The roof railing on our 1:14 excavator needs a toe board, as a real walkway has. It should also tie the railing's leg and post together near their feet.

Both are upright brass wires, 2 mm in diameter, 44 mm apart between centres. Heights count from the roof sheet's underside; the sheet is 1.5 mm thick. A middle rail crosses at 38 mm, also in 2 mm wire. The board lies in the plane of the wires.

It carries no working load, but visitors' fingers will push on it: take 10 N in the middle. The railing is painted as a whole and lives outdoors. 100 a year.

Brass C260 sheet takes solder as well as the wires do, so board and railing become one piece before paint. I laser-cut it from 1 mm sheet, which sits within the thickness of the wire.

The board is 42 mm long, exactly the gap between the two wires, and butts against both. It starts 8 mm above the roof's underside and is 7 mm high over most of its length. By the leg it steps up to 10 mm, which lengthens that solder seam. The step has 2 mm corners.

A push of 10 N bends it with 10 × 42 / 4 = 105 N mm. The 7 mm part has 7 × 1² / 6 = 1.17 mm³, so it sees 90 MPa. That is acceptable for rolled brass.

The model, in FreeCAD:

```python
"""Kick plate: the toe board, drawn lying flat.

X runs from the leg's centre toward the post, Y is the height above the roof's underside, and Z the board's thickness.
"""

import FreeCAD as App
import Part
from FreeCAD import Vector


def plate(points, thick):
    """A flat piece on z = 0 through (x, y) or (x, y, corner radius)."""
    corners = [Vector(p[0], p[1], 0) for p in points]
    piece = Part.Face(Part.makePolygon(corners + corners[:1])).extrude(Vector(0, 0, thick))
    for radius in sorted({p[2] for p in points if len(p) > 2}):
        middles = [Vector(p[0], p[1], thick / 2) for p in points if len(p) > 2 and p[2] == radius]
        edges = [e for e in piece.Edges if any(e.CenterOfMass.isEqual(m, 1e-4) for m in middles)]
        piece = piece.makeFillet(radius, edges)
    return piece


SKIN = 1
RAIL_WIRE = 2
RAIL_BEND = 5
RAIL_LONG = 50
RAIL_POST_X, KICK_Z = RAIL_LONG - RAIL_BEND - 1, (8, 18)

edge = RAIL_WIRE / 2

result = plate([(edge, KICK_Z[0]), (RAIL_POST_X - edge, KICK_Z[0]), (RAIL_POST_X - edge, KICK_Z[1] - 3), (10, KICK_Z[1] - 3, 2), (7, KICK_Z[1], 2), (edge, KICK_Z[1])], SKIN)
Part.show(result)
```
